This block joins a tool gripper to a chain link and shows the pocket's number on a front face of at least 12 × 15 mm. Count from the link plate's front face, midway between the chain pins: x along the chain, y toward the tool, z forward. The plate ends at y 30 and has 4.03 mm holes for 4 mm dowels at x ±12, y 24. At y 19 a 17.8 mm stud, its top at z 15.5, pulls with 4 kN on a key 8 × 4 × 33 mm lying along x, underside at z 9. The gripper's base, 45 mm wide, rests at z 10 from y 29.2 to 49.5. Its two screws, at x ±12, y 39, have 7.97 mm shoulders down to z 6 and M6 threads from z 3.4 to −5. The mass limit is 60 g; 600 a year.

The volume comes to about 17.5 cm³, which is 47 g in aluminium and 137 g in steel, so I mill it from 6061-T6 bar in two set-ups.

The stud's bore is 18 mm wide and 16.2 mm deep, under a number boss only 15 mm wide. The bore therefore breaks out on both sides and opens windows 9.9 mm wide for the key, with no cross-milling. The key rests in channels 1 mm deep on the two wings. The price is 1 mm walls at the bore's two ends, thinned to 0.8 mm where the boss slopes off toward the tool, but the clamp load goes through the wings. The boss keeps a 3.8 mm roof and a face of 15 × 17.7 mm.

Past the plate's end a heel drops to z −5, so the whole screw thread engages. It starts at y 30.5, clear of the plate, which leaves location to the dowels. They are pressed into 3.98 mm holes. The shoulder seats go 4.5 mm deep, so the shoulders never bottom.

CAD program (FreeCAD, mm):

```python
"""Carrier. Here y runs away from the tool, so the brief's y 30 is -30; the fork is the gripper."""

from math import radians, tan
import FreeCAD as App
import Part
from FreeCAD import Vector

PLATE_END = -30
DRAW_Y = -19
WING_W = 33
WING_H = 10
CARRIER_BACK = -9
WING_CHAMFER = (2, 3.5)
BOSS_W = 15
BOSS_H = 20
BOSS_SLOPE = 30
BOSS_SLOPE_L = 2.3
FORK_BACK = -29
FLANGE_T = 4.5
FLANGE_ROOT_R = 1.5  # the cutter's radius
HEEL_H = 5  # gives the fork screws their thread
HEEL_Y = PLATE_END - 0.5  # clear of the plate's end
HEEL_CORNER_R = 3
HEEL_ROOT_R = 2
CHANNEL_W = 9
CHANNEL_DEPTH = 1
BORE_D = 18
BORE_DEPTH = 16.2
DOWEL_SEAT_D = 3.98  # pressed into the carrier
DOWEL_SEAT_DEPTH = 7
DOWEL_SPACING = 24
DOWEL_Y = -24
DOWELS = [(-DOWEL_SPACING / 2, DOWEL_Y), (DOWEL_SPACING / 2, DOWEL_Y)]
SCREW_D = 6
SHOULDER_D = 8  # the bores in fork and carrier; the shoulders set the one to the other
SHOULDER_L = 10
SHOULDER_GAP = 0.5  # to the floor of the bore, so that the head clamps the fork at any length of shoulder
SCREW_SPACING = 24
SCREW_Y = -39
SCREW_XS = (-SCREW_SPACING / 2, SCREW_SPACING / 2)
BASE_W = 45
BASE_L = 20.5
BASE_T = 10
COUNTERBORE_DEPTH = 4
CARRIER_END = FORK_BACK - BASE_L
SHOULDER_DEPTH = SHOULDER_L - (BASE_T - COUNTERBORE_DEPTH) + SHOULDER_GAP


def corners_at(solid, x, y):
    """The upright edge of a solid at (x, y), and its twin at (-x, y)."""
    return [e for e in solid.Edges
            if abs(abs(e.CenterOfMass.x) - x) + abs(e.CenterOfMass.y - y) < 0.01]


def carrier_outline(z, height, shoulder_y, root_r, corner_r=0):
    """Chamfered wings, widening to the fork's width at shoulder_y; extruded from z by height."""
    across, along = WING_CHAMFER
    half = [(WING_W / 2 - across, CARRIER_BACK), (WING_W / 2, CARRIER_BACK - along),
            (WING_W / 2, shoulder_y), (BASE_W / 2, shoulder_y), (BASE_W / 2, CARRIER_END)]
    points = [Vector(-x, y, z) for x, y in half] + [Vector(x, y, z) for x, y in reversed(half)]
    solid = Part.Face(Part.makePolygon(points + points[:1])).extrude(Vector(0, 0, height))
    solid = solid.makeFillet(root_r, corners_at(solid, WING_W / 2, shoulder_y))
    if corner_r:
        solid = solid.makeFillet(corner_r, corners_at(solid, BASE_W / 2, shoulder_y))
    return solid


# Body and heel
carrier = carrier_outline(-HEEL_H, HEEL_H + WING_H, HEEL_Y, HEEL_ROOT_R, HEEL_CORNER_R)
carrier = carrier.cut(Part.makeBox(BASE_W, -HEEL_Y, HEEL_H, Vector(-BASE_W / 2, HEEL_Y, -HEEL_H)))

# Flange under the fork
flange = carrier_outline(WING_H - FLANGE_T, FLANGE_T, FORK_BACK, FLANGE_ROOT_R)
carrier = carrier.fuse(flange).removeSplitter()

# Channel for the cross key in each wing
for x in (-BOSS_W / 2 - WING_W, BOSS_W / 2):
    channel = Part.makeBox(WING_W, CHANNEL_W, CHANNEL_DEPTH,
                           Vector(x, DRAW_Y - CHANNEL_W / 2, WING_H - CHANNEL_DEPTH))
    uprights = [e for e in channel.Edges if abs(e.BoundBox.ZLength - CHANNEL_DEPTH) < 0.01]
    carrier = carrier.cut(channel.makeFillet(FLANGE_ROOT_R, uprights))

# Number boss
profile = [(CARRIER_BACK, WING_H), (CARRIER_BACK, BOSS_H), (FORK_BACK + BOSS_SLOPE_L, BOSS_H),
           (FORK_BACK, BOSS_H - BOSS_SLOPE_L / tan(radians(BOSS_SLOPE))), (FORK_BACK, WING_H)]
points = [Vector(-BOSS_W / 2, y, z) for y, z in profile]
boss = Part.Face(Part.makePolygon(points + points[:1])).extrude(Vector(BOSS_W, 0, 0))
carrier = carrier.fuse(boss).removeSplitter()

# The stud's bore opens a window for the key on each side of the boss
carrier = carrier.cut(Part.makeCylinder(BORE_D / 2, BORE_DEPTH, Vector(0, DRAW_Y, 0)))
for x, y in DOWELS:
    carrier = carrier.cut(Part.makeCylinder(DOWEL_SEAT_D / 2, DOWEL_SEAT_DEPTH, Vector(x, y, 0)))
for x in SCREW_XS:
    top = Vector(x, SCREW_Y, WING_H)
    down = Vector(0, 0, -1)
    carrier = carrier.cut(Part.makeCylinder(SCREW_D / 2, WING_H + HEEL_H + 1, top, down))
    carrier = carrier.cut(Part.makeCylinder(SHOULDER_D / 2, SHOULDER_DEPTH, top, down))

result = carrier.removeSplitter()
Part.show(result)
```
